Please design the hinge housing at the lower end of a leg brace's upright. All sizes are in mm from the ankle axis and the housing's middle plane.

Two flanged ball bearings, 16 outside and 5 wide with flanges 18 x 1.1, sit one on each side, flanges outward. Between them turns a foot hub: 6 thick, with an 11.2 boss that is 7.2 long. It swings 40 degrees one way and 34 the other, and needs a way in from below up to 13 above the axis.

The upright is a plate 26 wide and 4 thick. It starts 21 above the axis, its inner face lies 1.5 inboard of the middle plane, and its M4 screws are at ±6, 31 up. An encoder base goes on the outer face, over a 3.6 spacer that fits round the bearing's flange, with three M1.6 screws on a 20.9 circle, one of them straight below the axis.

The hinge carries up to 520 N at each step. Sweat and dust are normal. Quantity: 80 a year.

Both bearings must share one axis, so I bore their seats in a single pass through a solid block and cut the slot afterwards. The block is milled from 7075-T6 and then anodised, because sweat pits the bare alloy. The bore's size below holds after anodising.

It is 14.8 mm thick with a 7.5 mm slot, which leaves 0.15 mm beside each end of the hub's boss and two cheeks of 3.65 mm. The bore is 16.02, a sliding fit, so the outer rings can find their place before retaining compound sets. Below the axis the cheeks follow a 13 mm radius, with 5 mm of wall round the bore.

Between 13 and 21 mm above the axis the full thickness bridges the cheeks. Above that, a 5.9 mm tongue backs the upright and takes its M4 threads. The encoder's three small threads go through the outer cheek only. One shape serves every hinge, with or without an encoder.

The model, in CadQuery:

```python
"""Ankle fork. Holds both bearings in one bore. Its outer cheek is tapped for the encoder's base. Y points up, and Z along the ankle axis toward the outer face."""

import cadquery as cq

LEAD_IN = 0.3
FORK_BORE = 16.02
SLOT = 7.5
FORK_T = 14.8
SLOT_FLOOR, FORK_SHOULDER, FORK_TOP = 13, 21, 37
FORK_SCREWS = [(-6, 31), (6, 31)]
STRUT_W = 26
STRUT_SEAT = 1.5  # the strut's inner face lies so far inside the middle of the fork
ENCODER_CIRCLE = 20.9

half = STRUT_W / 2

fork = (
    cq.Workplane("XY")
    .moveTo(-half, 0)
    .threePointArc((0, -half), (half, 0))
    .lineTo(half, FORK_TOP)
    .lineTo(-half, FORK_TOP)
    .close()
    .moveTo(0, 0)
    .circle(FORK_BORE / 2)
    .extrude(FORK_T / 2, both=True)
    .edges(cq.selectors.RadiusNthSelector(0))
    .chamfer(LEAD_IN)
    .edges("|Z and >Y")
    .fillet(5)
)

slot = cq.Workplane("XY", origin=(0, SLOT_FLOOR - 2 * STRUT_W, 0)).box(
    2 * STRUT_W, 2 * STRUT_W, SLOT, centered=(True, False, True)
)
seat = cq.Workplane("XY", origin=(0, FORK_SHOULDER, -STRUT_SEAT)).box(
    2 * STRUT_W, FORK_TOP, FORK_T, centered=(True, False, False)
)
encoder_screws = (
    cq.Workplane("XY")
    .polarArray(ENCODER_CIRCLE / 2, -90, 360, 3)
    .circle(1.6 / 2)
    .extrude(FORK_T)
)

fork = (
    fork.cut(slot)
    .cut(seat)
    .pushPoints(FORK_SCREWS)
    .circle(4 / 2)
    .cutThruAll()
    .cut(encoder_screws)
)

result = fork
```
